In a garlic press, a pair of these pieces carries the pull of the hand lever to the pressing shoe.

- Joins two parallel pins, 22.5 mm apart.
- First pin: a 4.9 mm journal that turns in the piece.
- Second pin: a 4 mm tail behind a shoulder. It is fixed to the piece, flush with its outer face.
- The piece runs in a slot 2.8 mm wide, between the shoulder's plane and a moving lever cheek.
- Pull: 700 N at full grip.
- Wet, salty and acidic food; dishwasher.
- 200,000 a year, two in each press.

A straight pull between two pins needs only a flat bar. It is blanked from 2.5 mm stainless steel 304, which leaves 0.3 mm to the lever cheek.

The weakest section is the waist, about 4.3 mm wide: 700 / (4.3 × 2.5) = 65 MPa, well under a yield of 205 MPa. Round the 5 mm hole about 2.6 mm of metal remains on each side.

The two ends differ. The running end has a plain 5 mm hole, for 0.1 mm of play on the journal. The fixed end has a 4 mm hole, countersunk at 90° to 5.2 mm, so that the tail can be riveted without standing proud into the cheek's path. Both holes are drilled in one jig, which holds their spacing.

The part in OpenSCAD (millimetres):

```openscad
// Link.

$fn = 96;

PIN_D = 5;
PIN_TAIL_D = 4;
SINK_D = 5.2;  // the second pin's tail ends flush in the countersink
PLATE_T = 2.5;
LINK_L = 22.5;
EYE_R = 5;
// corners as [x, y, fillet radius]
LINK_SIDE = [[-EYE_R, -7, 4.8], [LINK_L / 2, -1.5, 12], [LINK_L + EYE_R, -7, 4.8]];
LINK_BLANK = concat(LINK_SIDE, [for (i = [2:-1:0]) let (c = LINK_SIDE[i]) [c[0], -c[1], c[2]]]);

eps = 0.01;

function xy(c) = [c[0], c[1]];
function unit(v) = v / norm(v);

// Arc of radius r, tangent to both sides of the corner p between a and b.
function corner_arc(a, p, b, r) =
    let (
        u = unit(a - p),
        v = unit(b - p),
        half = acos(u * v) / 2,
        centre = p + unit(u + v) * r / sin(half),
        start = p + u * r / tan(half) - centre,
        from = atan2(start[1], start[0]),
        turn = sign(u[1] * v[0] - u[0] * v[1]) * (180 - 2 * half),
        steps = ceil($fn * abs(turn) / 360)
    )
    [for (i = [0:steps]) let (t = from + turn * i / steps) centre + r * [cos(t), sin(t)]];

module rounded_polygon(corners) {
    n = len(corners);
    polygon([
        for (i = [0:n - 1])
            each corner_arc(
                xy(corners[(i + n - 1) % n]),
                xy(corners[i]),
                xy(corners[(i + 1) % n]),
                corners[i][2]
            )
    ]);
}

module hole(d) {
    translate([0, 0, -PLATE_T - eps])
        cylinder(d = d, h = PLATE_T + 2 * eps);
}

// 90 degree countersink
module csk_hole(d, sink_d) {
    depth = (sink_d - d) / 2;
    hole(d);
    translate([0, 0, -depth])
        cylinder(r1 = d / 2, r2 = sink_d / 2 + eps, h = depth + eps);
}

module link() {
    difference() {
        translate([0, 0, -PLATE_T])
            linear_extrude(height = PLATE_T)
                rounded_polygon(LINK_BLANK);
        translate([LINK_L, 0, 0])
            hole(PIN_D);
        csk_hole(PIN_TAIL_D, SINK_D);
    }
}

link();
```
